Rear half of a delivery robot's round base cover, with charging and service access. Datum: upright axis and floor, x rearward; mm.
- Skin in front: radius 250 to height 267, then straight to 236 at 367; 0.3 seam at x 0. The front half's ribs reach 8 across at heights 95, 165, 235, 290.
- Deck: top at 314, M4 threads at x 196, y ±110.
- Frame ears: x 230, M4 threads at y ±60, height 135.
- Snap-in hatch: 294.4 wide, height 128.8 to 302.2, hooks at y ±95. Magnetic flap: 92.4 wide, 316.8 to 365.2.
- Two charging plates, 30 × 8 × 12, at heights 95 and 118, 0.5 proud; M3 screws 18 apart, the one at y -9 in a brass sleeve, 6 across and 3 long, under the cable's ring terminal.
- M12 charging socket at x 243, height 144.
- Scanner's view: heights 320 to 345 at radius 231, wider further out, to 50 behind the seam.
- Safety ribbon: 16 × 3.5, at height 75, 2 proud; plug at y 0.
- UL 94 V-0. 2,000 a year.

So many openings in one curved skin call for a moulding: V-0 ABS with a 3 mm wall, from 58 to 367 mm high.

Both covers sit flush on a ledge 6 mm wide, set back by the wall's thickness. Behind the large one, catches take its snap hooks. The shell's two lower screws sit in wells there, so the hatch hides them; two tabs on the deck hold the top.

The charging plates lie in cups moulded into the wall, which keep the two poles apart and take the dock's push. A lug on the hatch's ledge carries the socket. That ledge laps the inside of the wall by 2 mm: a 30 N push on the charging plug, 17 mm above the middle of this neck, bends some 40 mm of it to 19 MPa, and ABS yields at about 40. A lap of 1 mm would see 74 MPa. The flap's ledge, which carries no plug or screw, keeps to 1 mm, because the shell ends 1 mm above its opening.

The ends of the scanner's slot run out through the seam edge and flare outward. Like cups, wells and catches they open along x, the way the mould does. Ribs at the seam stand 4 mm above the front half's, so that the two sets interlock. The holes in the tabs are drilled in a jig.

The part in CadQuery (millimetres):

```python
"""Rear base shell."""

import math
import cadquery as cq

WALL = 3  # moulded shells
DRAFT = 0.7  # usual draft, degrees
BASE_R, BASE_Z, CREASE_Z = 250, 58, 267
BASE_TOP, BASE_TOP_R = 367, 236
BASE_SEAM = 0.15  # the drum's halves end this far from its middle, and meet in a hairline
STRIPE_Z, STRIPE_H, STRIPE_DEPTH = 75, 16, 1.5
SLOT_Z0, SLOT_Z1, SLOT_END, SLOT_FLARE = 317, 347, 50, 16
LIP_R = 231
HATCHES = {"rear": (148, 128, 303, (-95, 95)), "flap": (47, 316, 366, ())}  # half width, bottom, top, hooks
LEDGE, HOOK_LENGTH, HOOK_W = 6, 13, 12
LEDGE_LAPS = {"rear": 2, "flap": 1}  # how far each ledge reaches behind the wall; the flap's ends level with the shell's top
SOCKET_Z, SOCKET_X = 144, 243
SLEEVE_D = 6
CONTACT_ZS, CONTACT_L = (95, 118), 30
CONTACT_H, CONTACT_DEPTH, CONTACT_PITCH = 8, 12, 18
CONTACT_PROUD = 0.5  # the plates stand out of the skin, so that a dock pin that only half covers one still bears on it
CONTACT_X = BASE_R + CONTACT_PROUD - CONTACT_DEPTH
SHELL_TABS = [(196, 110)]
TAB_EDGE = 8
SEAM_RIB_ZS, SEAM_RIB_LAP, SEAM_RIB_STEP = (95, 165, 235, 290), 8, 4
SHELL_SCREW_X, SHELL_SCREW_Y, SHELL_SCREW_Z = 230, 60, 135  # behind the rear hatch
PLATE_T = 4
DECK_Z = 310
DECK_TOP = DECK_Z + PLATE_T
BOTH = (-1, 1)


def tan(angle):
    return math.tan(math.radians(angle))


def level(z):
    return cq.Plane.named("XY", (0, 0, z))


def across(x):
    return cq.Plane.named("YZ", (x, 0, 0))


def rectangle(u0, u1, v0, v1, r=0):
    return [(u0, v0, r), (u1, v0, r), (u1, v1, r), (u0, v1, r)]


def outline(points, plane):
    """A closed wire through corners (u, v) or (u, v, radius)."""
    corners = [cq.Vector(*p[:2]) for p in points]
    wire = cq.Workplane(plane)
    for k, (point, at) in enumerate(zip(points, corners)):
        r = point[2] if len(point) > 2 else 0
        start = at
        if r:
            a = (corners[k - 1] - at).normalized()
            b = (corners[(k + 1) % len(points)] - at).normalized()
            half = a.getAngle(b) / 2
            start, end = at + a * (r / math.tan(half)), at + b * (r / math.tan(half))
            middle = at + (a + b).normalized() * (r / math.sin(half) - r)
        wire = wire.lineTo(start.x, start.y) if k else wire.moveTo(start.x, start.y)
        if r:
            wire = wire.threePointArc((middle.x, middle.y), (end.x, end.y))
    return wire.close()


def grown(points, by):
    """An anticlockwise outline with each side moved outward."""
    corners, out = [cq.Vector(*p[:2]) for p in points], []
    for k, (point, at) in enumerate(zip(points, corners)):
        a, b = (at - corners[k - 1]).normalized(), (corners[(k + 1) % len(points)] - at).normalized()
        step = by / (1 + a.dot(b))
        r = point[2] if len(point) > 2 else 0
        out.append((at.x + (a.y + b.y) * step, at.y - (a.x + b.x) * step,
                    r and max(r + math.copysign(1, a.cross(b).z) * by, 0.5)))
    return out


def taper(x, points, length, draft=DRAFT):
    """An extrusion along +x that narrows away from its start; a negative draft widens it."""
    ends = [outline(points, across(x)).val(),
            outline(grown(points, -length * tan(draft)), across(x + length)).val()]
    return cq.Workplane(obj=cq.Solid.makeLoft(ends, True))


def turned(points):
    """A profile (radius, z) revolved about z."""
    return outline(points, "YZ").revolve(360, (0, 0, 0), (0, 1, 0))


CLEAR = {3: 3.4, 4: 4.5, 5: 5.5, 6: 6.6}


def base_radius(z):
    return BASE_R - max(z - CREASE_Z, 0) * (BASE_R - BASE_TOP_R) / (BASE_TOP - CREASE_Z)


def base_line(inset, bottom, top):
    """The base's wall from bottom to top, with the step that seats the stripe."""
    r, z0, z1 = BASE_R - inset, STRIPE_Z - STRIPE_H / 2 - inset / 2, STRIPE_Z + STRIPE_H / 2 + inset / 2
    ease, cove = 0.3 + inset / 2, 0 if inset else STRIPE_DEPTH / 2
    return [(r, bottom), (r, z0 - ease), (r - STRIPE_DEPTH, z0, cove), (r - STRIPE_DEPTH, z1, cove), (r, z1 + ease), (r, CREASE_Z),
            (base_radius(top) - inset, top)]


def base_body(inset):
    return turned([(0, 0), *base_line(inset, 0, BASE_TOP + 50), (0, BASE_TOP + 50)])


def base_patch(points, outer, inner):
    """The layer of the base's skin between two insets, inside an outline seen from +x."""
    return outline(points, across(BASE_R / 2)).extrude(BASE_R).intersect(base_body(outer)).cut(base_body(inner))


def hatch_outline(name):
    half, z0, z1, _ = HATCHES[name]
    low, high = (8, 2) if name == "flap" else (14, 14)
    return [(-half, z0, low), (half, z0, low), (half, z1, high), (-half, z1, high)]


def hooks_of(name):
    """Each snap hook of a hatch: x of its catch, y, z of the opening's edge, and 1 at the top or -1 at the bottom."""
    _, z0, z1, ys = HATCHES[name]
    return [(math.sqrt((base_radius(z) - WALL) ** 2 - y * y) - HOOK_LENGTH, y, z, s) for y in ys
            for z, s in ((z0 + LEDGE, -1), (z1 - LEDGE, 1))]


def hatch_seat(body, name):
    """The body with the ledge, opening and catches for a hatch."""
    body = (
        body.union(base_patch(grown(hatch_outline(name), LEDGE_LAPS[name]), WALL - 1, WALL + 2))
        .cut(base_patch(hatch_outline(name), -1, WALL))
        .cut(base_patch(grown(hatch_outline(name), -LEDGE), -1, 3 * WALL))
    )
    if hooks_of(name):
        catches = cq.Workplane()
        for x, y, z, s in hooks_of(name):
            catches = catches.union(
                taper(x, rectangle(y - HOOK_W / 2, y + HOOK_W / 2, *sorted((z + s * 0.25, z + s * 2.25))), HOOK_LENGTH + 4, -DRAFT))
        body = body.union(catches.intersect(base_body(WALL + 1)))
    return body


def shell_tabs():
    """Tabs that reach in from the wall, each for one screw."""
    webs = cq.Workplane()
    for x, y in SHELL_TABS:
        for s in BOTH:
            sides = sorted((s * (y - TAB_EDGE), s * (y + TAB_EDGE)))
            webs = webs.union(taper(x - TAB_EDGE, rectangle(*sides, DECK_TOP + 0.3, DECK_TOP + 3), 34, -0.55))
    return webs.intersect(base_body(WALL / 2))


def seam_ribs(rise):
    """Ribs that reach across the side seams, behind the other shell's wall: neither edge can move in or out without the other."""
    ribs = cq.Workplane()
    for z in (height + rise for height in SEAM_RIB_ZS):
        r = base_radius(z + 1) - WALL - 0.2
        lead_in = [(-SEAM_RIB_LAP - 1, r - 2), (-SEAM_RIB_LAP / 2, r), (BASE_SEAM, r), (BASE_SEAM, r + 9), (-SEAM_RIB_LAP - 1, r + 9)]
        for s in BOTH:
            rib = taper(-SEAM_RIB_LAP, rectangle(*sorted((s * (r - 5), s * (r + 3))), z - 0.7, z + 0.7), 70, -0.55)
            ribs = ribs.union(rib.cut(outline([(x, s * y) for x, y in lead_in], level(z - 3)).extrude(6)))
    return ribs.intersect(base_body(WALL / 2))


def drafted_rounds(x, d, length):
    """Widening cones along +x at the two shell screws."""
    cones = cq.Workplane()
    for s in BOTH:
        cones = cones.union(cq.Workplane(obj=cq.Solid.makeCone(
            d / 2, d / 2 + length * tan(DRAFT), length,
            cq.Vector(x, s * SHELL_SCREW_Y, SHELL_SCREW_Z), cq.Vector(1, 0, 0))))
    return cones


def shell_wells(body):
    """Two screw wells on the hatch's lower ledge, which reach the frame's ears."""
    screws = (
        cq.Workplane(across(SHELL_SCREW_X))
        .pushPoints([(s * SHELL_SCREW_Y, SHELL_SCREW_Z) for s in BOTH])
        .circle(CLEAR[4] / 2)
        .extrude(WALL)
    )
    return (
        body.union(drafted_rounds(SHELL_SCREW_X, 13, 20).intersect(base_body(WALL)))
        .cut(drafted_rounds(SHELL_SCREW_X + WALL, 8.5, 20))
        .cut(screws)
    )


def contact_outline(z):
    return rectangle(-CONTACT_L / 2, CONTACT_L / 2, z - CONTACT_H / 2, z + CONTACT_H / 2)


def slot_ends(lip, depths=(-0.5, 1.5)):
    """Both ends of the scanner's slot, which flare outward; with a lip, their walls."""
    both = cq.Workplane()
    for s in BOTH:
        sections = []
        for k in depths:
            low, high, end = SLOT_Z0 + 3 - 4 * k - lip, SLOT_Z1 - 2 + 4 * k + lip, SLOT_END + SLOT_FLARE * (k + 2 if lip else k)
            draft, r = (-0.7 if lip else 0.7), 8 + 3 * k + lip
            plane = cq.Plane((0, s * (LIP_R + 12 * k), 0), (1, -s * tan(1), 0), (-s * tan(1), -1, 0))
            sections.append(outline([(-10, low), (end, low + draft, r), (end, high - draft, r), (-10, high)], plane).val())
        both = both.union(cq.Workplane(obj=cq.Solid.makeLoft(sections, True)))
    return both


# Everything ahead of the seam
ahead = cq.Workplane(across(BASE_SEAM)).rect(3 * BASE_R, 3 * BASE_R).extrude(-2 * BASE_R)

shell = turned([*base_line(0, BASE_Z, BASE_TOP), *base_line(WALL, BASE_Z, BASE_TOP)[::-1]]).cut(ahead)
shell = shell.union(slot_ends(2.6, (0, 1.5)).cut(ahead).intersect(base_body(WALL / 2)))
shell = shell.cut(slot_ends(0))
shell = hatch_seat(shell, "rear")
shell = hatch_seat(shell, "flap")
shell = shell_wells(shell)
# The way to the edge's socket
shell = shell.cut(taper(BASE_R - 8, rectangle(-5, 5, STRIPE_Z - 4, STRIPE_Z + 4, 1), 10, -DRAFT))
shell = shell.union(shell_tabs())
shell = shell.union(seam_ribs(SEAM_RIB_STEP))

cups = cq.Workplane()
for z in CONTACT_ZS:
    cups = cups.union(taper(CONTACT_X - WALL, grown(contact_outline(z), 2), 14, -DRAFT))
shell = shell.union(cups.intersect(base_body(WALL / 2)))
for z in CONTACT_ZS:
    shell = shell.cut(taper(CONTACT_X, grown(contact_outline(z), 0.2), 14, -DRAFT))
    for s, d in zip(BOTH, (SLEEVE_D + 0.2, CLEAR[3])):
        shell = shell.cut(cq.Workplane(across(CONTACT_X)).center(s * CONTACT_PITCH / 2, z).circle(d / 2).extrude(-WALL))

# A lug of the ledge carries the charging socket
lug = [(-13, SOCKET_Z - 14), (13, SOCKET_Z - 14), (13, SOCKET_Z + 13, 12), (-13, SOCKET_Z + 13, 12)]
shell = shell.union(outline(lug, across(SOCKET_X)).extrude(WALL))
shell = shell.cut(cq.Workplane(across(SOCKET_X)).center(0, SOCKET_Z).circle(12.3 / 2).extrude(WALL))

shell = shell.cut(
    cq.Workplane(level(DECK_TOP))
    .pushPoints([(x, s * y) for x, y in SHELL_TABS for s in BOTH])
    .circle(CLEAR[4] / 2)
    .extrude(5)
)

result = shell
```
